Behind the tilt joint of a desk lamp, a counterweight relieves the friction that holds up the head. It should take at least 0.06 N m off the head's pull with the arm level, and may reach no further than 120 mm behind the pivot. It screws into an M12 x 1 socket that runs from 6.5 to 17.5 mm behind the pivot. It tilts with the arm, 40 degrees each side of level, clear of the other parts. Users also press its end to raise the lamp. 20,000 a year, indoors.

Solid steel puts the most weight into a slim bar. From 35 mm behind the pivot to 109 the bar is 14 mm thick. Ahead of that it is 12 mm, to suit the thread. It weighs 115 g with its centre about 61 mm back: 0.115 x 9.81 x 0.061 = 0.07 N m.

A headed shape with one small step suits cold forming from wire: two blows, the second squaring the step, and no chips. The thread is then rolled. The step rises over 0.6 mm, and the free end is rounded 1 mm for the finger that presses it. Powder coat protects it, with the thread masked.

CAD program (FreeCAD, mm):

```python
"""Tail. A solid counterweight; z counts from the pivot."""

import FreeCAD as App
import Part
from FreeCAD import Vector

LEAD = 0.6
TUBE_D = 12
TAIL_D, TAIL_FROM, TAIL_TO, TAIL_STEP, TAIL_ROUND = 14, 35, 109, 0.6, 1
SOCKET_R = 6.5


def circles_at(shape, z):
    return [
        e for e in shape.Edges
        if isinstance(e.Curve, Part.Circle) and abs(e.Curve.Center.z - z) < 1e-6
    ]


plug = Part.makeCylinder(TUBE_D / 2, TAIL_FROM - SOCKET_R, Vector(0, 0, SOCKET_R))
step = Part.makeCone(TUBE_D / 2, TAIL_D / 2, TAIL_STEP, Vector(0, 0, TAIL_FROM))
weight = Part.makeCylinder(
    TAIL_D / 2, TAIL_TO - TAIL_FROM - TAIL_STEP, Vector(0, 0, TAIL_FROM + TAIL_STEP)
)

tail = plug.multiFuse([step, weight]).removeSplitter().Solids[0]
tail = tail.makeChamfer(LEAD, circles_at(tail, SOCKET_R))
result = tail.makeFillet(TAIL_ROUND, circles_at(tail, TAIL_TO))
Part.show(result)
```
